Inside a sealed pump drive, one plate has to hold the motor and the lower shaft bearing at the right distance for their gears. The origin is on the pump shaft at the housing's joint, z up, mm.

- Bearing: 6 × 13 × 5, from z = -20 to -15, fitted from above.
- Motor: axis at y = 27.2, front face at z = -17, a 13 pilot, two M3 holes at x = ±12.5. Its can may reach about 50 °C.
- The plate hangs from four posts, 6.6 across, ending at z = -14.5 at (±24, -12) and (±24, 38). Screws come from below, through a heat sink that presses up round the same four points.
- The large gear, 42.4 across, turns on the shaft above z = -11.5; only its hub, under 12 across, reaches down to the bearing at z = -15.
- Gear torque is 57 mN m, or 200 in a stall, at 20.4 radius.
- 50,000 a year.

What matters here is the 27.2 mm between the two axes, warm and for years; even in a stall the teeth push with only 200 / 20.4 = 9.8 N. Glass-filled PBT keeps its size when warm and creeps little. It is injection moulded, with bearing seat and motor pilot cut in the same half of the mould, so a shift between the halves cannot alter the distance.

The plate is 60 × 64 mm and 2.5 mm thick, which fills exactly the height between motor face and posts. A cup below it holds the bearing with 0.08 mm of press fit on the diameter, and a ledge carries it from beneath. The pilot hole has 0.1 mm of play.

Rings 1.5 mm high round the post ends locate the plate to 0.15 mm before the screws go in. Their mouths flare, so the plate finds the posts by itself. The rings stay under the gear and outside its rim.

The part in CadQuery (millimetres):

```python
"""Gear plate."""

from math import radians, tan
import cadquery as cq

WALL = 2.5
DRAFT = 1
CLEAR = 3.3
BOSS = 6.6
MODULE = 0.8
PINION_TEETH = 17
GEAR_TEETH = 51
MOTOR_Y = MODULE * (PINION_TEETH + GEAR_TEETH) / 2
MOTOR_Z = -17
MOTOR_PILOT = 13
MOTOR_HOLES = 25
PLATE_POSTS = [(sx * 24, y) for sx in (1, -1) for y in (-12, 38)]
BEARING_D = 13
BEARING_LOW = -20
BEARING_SEAT = BEARING_D / 2 - 0.04  # radius, for a press fit
SIDES = (1, -1)


def cone(d, high, draft, direction=(0, 0, 1)):
    """A round boss or hole of diameter d at its foot, narrowing by the draft."""
    return cq.Solid.makeCone(d / 2, d / 2 - high * tan(radians(draft)), high, cq.Vector(0, 0, 0), cq.Vector(*direction))


MOTOR_SCREWS = [(s * MOTOR_HOLES / 2, MOTOR_Y) for s in SIDES]


def make_gear_plate():
    top = MOTOR_Z + WALL
    plate = (
        cq.Workplane("XY", origin=(0, 14, MOTOR_Z))
        .box(60, 64, WALL, centered=(True, True, False))
        .edges("|Z")
        .fillet(6)
    )
    housing = cone(BEARING_D + 4.4, MOTOR_Z - BEARING_LOW + 2, DRAFT, (0, 0, -1))
    plate = plate.union(cq.Workplane(obj=housing).translate((0, 0, MOTOR_Z)))

    # sockets that locate it on the four posts
    on_top = cq.Workplane("XY", origin=(0, 0, top))
    plate = plate.union(on_top.pushPoints(PLATE_POSTS).circle((BOSS + 3) / 2).extrude(1.5))
    socket = cone(BOSS + 0.15, 1.5, -8)
    for x, y in PLATE_POSTS:
        plate = plate.cut(cq.Workplane(obj=socket).translate((x, y, top)))

    bearing = (
        cq.Workplane("XZ")
        .polyline([
            (0, top),
            (BEARING_D / 2 + 0.4, top),
            (BEARING_SEAT, top - 0.5),
            (BEARING_SEAT, BEARING_LOW),
            (5.3, BEARING_LOW),
            (5.3, BEARING_LOW - 2),
            (0, BEARING_LOW - 2),
        ])
        .close()
        .revolve(360, (0, 0), (0, 1))
    )
    plate = plate.cut(bearing)

    base = cq.Workplane("XY", origin=(0, 0, MOTOR_Z))
    plate = plate.cut(base.center(0, MOTOR_Y).circle((MOTOR_PILOT + 0.1) / 2).extrude(WALL))
    return plate.cut(base.pushPoints(PLATE_POSTS + MOTOR_SCREWS).circle(CLEAR / 2).extrude(WALL))


result = make_gear_plate()
```
